- Takes charging current from a dock into a robot's battery lead. Two sit side by side, 46 mm apart.
- Datum: outer face of the insulating block that holds it. There the block has an 8.4 mm hole through a 14 mm wall.
- Behind the wall come an M8 nut 4 mm high, a ring terminal 1 mm thick and a second such nut.
- A sprung dock pin 8 mm across presses on the contact from outside, landing up to 10 mm off its axis.
- The window in front is 44 mm high.
- 54.8 V, 20 A, several dockings a day, indoor air.
- 2,000 a year.

A round head on a threaded stud is one turned piece, and the current crosses no joint until it reaches the cable terminal. C360 brass cuts freely and conducts well enough: even an M8 thread's core of about 33 mm² carries 20 A at 0.6 A/mm².

The pin's far edge can land 10 + 4 = 14 mm from the axis. The head is 32 across with a 1 mm bevel, so its flat reaches 15. That leaves 14 mm of insulation between the two heads. It is 4 thick.

Wall, nuts and terminal add up to 23 mm. The stud is 26 long, and its last 15 mm are threaded, so the thread starts inside the wall and the first nut clamps fully. Nickel, 5 µm thick, keeps the face from tarnishing.

CAD program (FreeCAD, mm):

```python
"""Charge contact."""

import FreeCAD as App
import Part
from FreeCAD import Vector

CONTACT_D = 32
CONTACT_T = 4
CONTACT_L = 26


def turned(profile):
    """A solid of revolution about z from (radius, z) points."""
    points = [Vector(x, 0, z) for x, z in profile]
    face = Part.Face(Part.makePolygon(points + points[:1]))
    return face.revolve(Vector(0, 0, 0), Vector(0, 0, 1), 360)


r = CONTACT_D / 2

result = turned([(0, CONTACT_T), (r - 1, CONTACT_T), (r, CONTACT_T - 1), (r, 0), (4, 0), (4, 1 - CONTACT_L), (3, -CONTACT_L), (0, -CONTACT_L)])
Part.show(result)
```
